Inside each side of a small aluminium carriage, a race runs over caged 1.2 mm balls on a 2.98 mm shaft. It is bonded into a 6.5 mm through bore, 14.5 mm long, and must also be the travel stop: its ends, not the carriage's, meet the fixed walls. The walls are 33.5 mm apart and at least 18 mm of travel is needed. Balls leave and re-enter the race at both ends as the carriage moves. The guide carries up to 18 N across the shaft, or a moment of 0.2 N·m, and must run without play, with the balls chosen about 1 µm over the measured gap. A 4 mm stop ring on the shaft has to pass inside. The stage works in dry lab air, and 800 races are made a year.

The bore follows from the shaft and two balls: 2.98 + 2 x 1.2 = 5.38 mm. With a 6.48 mm outside, 0.02 mm under its seat for adhesive, the wall is 0.55 mm. The 4 mm ring passes with 0.69 mm all round.

Point contact with small balls needs a hard track, so I use 440C at 58 HRC. The race is turned and reamed with grinding stock, hardened, then ground outside and honed inside to H5 and Ra 0.1. A bore open at both ends lets the hone run through.

At 15 mm it stands 0.25 mm proud of each carriage end and leaves 33.5 - 15 = 18.5 mm of travel. All four edges have 0.15 mm chamfers; those in the bore lead the returning balls in.

CAD program (OpenSCAD, mm):

```openscad
// Outer race.

$fn = 96;

MASTER_BORE = 3;
BOND = 0.02;  // play of a bonded seat, off the shaft
SHAFT_D = MASTER_BORE - BOND;
BALL_D = 1.2;  // the gauge that is 1 um over the measured gap of shaft and race is loaded, but drawn nominal
RACE_SEAT = 6.5;
RACE_L = 15;  // both ends stand proud of the carriage as stops
RACE_CHAMFER = 0.15;
RACE_D = RACE_SEAT - BOND;
RACE_BORE = SHAFT_D + 2 * BALL_D;

module race() {
    ri = RACE_BORE / 2;
    ro = RACE_D / 2;
    c = RACE_CHAMFER;
    rotate_extrude()
        polygon([
            [ri + c, 0],
            [ro - c, 0],
            [ro, c],
            [ro, RACE_L - c],
            [ro - c, RACE_L],
            [ri + c, RACE_L],
            [ri, RACE_L - c],
            [ri, c]
        ]);
}

race();
```
